Design the driven hub of a sliding-disc coupling that brings a gearmotor's torque to the lifting crankshaft of a mortar-levelling robot, 200 a year. With the hub's driven face as datum, the 14 mm shaft ends 6.5 mm inside and carries a 5 × 5 × 14 mm key centred at 16 mm, its top 9 mm from the axis; the disc's tongue is 34 mm long and 7.9 mm wide, reaches 5.5 mm into the hub, and must slide freely across it. It transmits 20 N m in both directions, 40 N m if the lift jams, and must not creep along the shaft.

The hub is a plain cylinder of quenched and tempered C45, 36 mm across and 24 mm long, turned and bored through at 14 mm. The length covers the whole key, which ends at 23 mm.

An 8 mm slot, 6 mm deep, runs straight across the face. It leaves the tongue 0.1 mm of play and 0.5 mm at the floor. Outside the bore, each half of the tongue bears on about 10 × 5.5 mm. At 40 N m that is 40 / 0.024 = 1,667 N, or 30 MPa, low enough for greased sliding.

The keyway is broached through, 5.04 mm wide. An M4 set screw at 16 mm presses on the middle of the key and stops the hub from creeping.

The key is the weak point. A jam puts 5,700 N on about 2 × 9 mm of its flank, some 320 MPa. Normalised C45 of this size yields at about 305 MPa, so a keyway in it could dent at the first jam, however short. The hub's quenched and tempered C45 yields at about 430 MPa. It is bought as 40 mm bar in that state, and needs no heat treatment after it is cut. The drive's current limit must hold a jam to 40 N m.

The part in CadQuery (millimetres):

```python
"""Coupling."""

import cadquery as cq

LEAD_IN = 0.5  # chamfer on bores, spigots and shaft ends
OUTPUT_D = 34
TONGUE_W = 8
TONGUE_H = 6
COUPLING_L, CRANK_END_D = 24, 14

KEY_SCREW_Z = (COUPLING_L + TONGUE_H) / 2 + 1
COUPLING_KEYWAY = (5.04, 9.3)

# Quenched and tempered C45 (C45+QT), for a jam puts some 320 MPa on the keyway's flank
hub = (
    cq.Workplane("XY")
    .circle((OUTPUT_D + 2) / 2)
    .circle(CRANK_END_D / 2)
    .extrude(COUPLING_L)
    .edges("%CIRCLE")
    .chamfer(LEAD_IN)
)
hub = hub.cut(
    cq.Workplane("XY").box(COUPLING_KEYWAY[1], COUPLING_KEYWAY[0], COUPLING_L, centered=(False, True, False))
)
hub = hub.cut(cq.Workplane("XY").box(2 * OUTPUT_D, TONGUE_W, TONGUE_H, centered=(True, True, False)))
hub = hub.cut(
    cq.Workplane("YZ", origin=(0, 0, KEY_SCREW_Z)).circle(2).extrude(OUTPUT_D)  # set screw over the key
)

result = hub
```
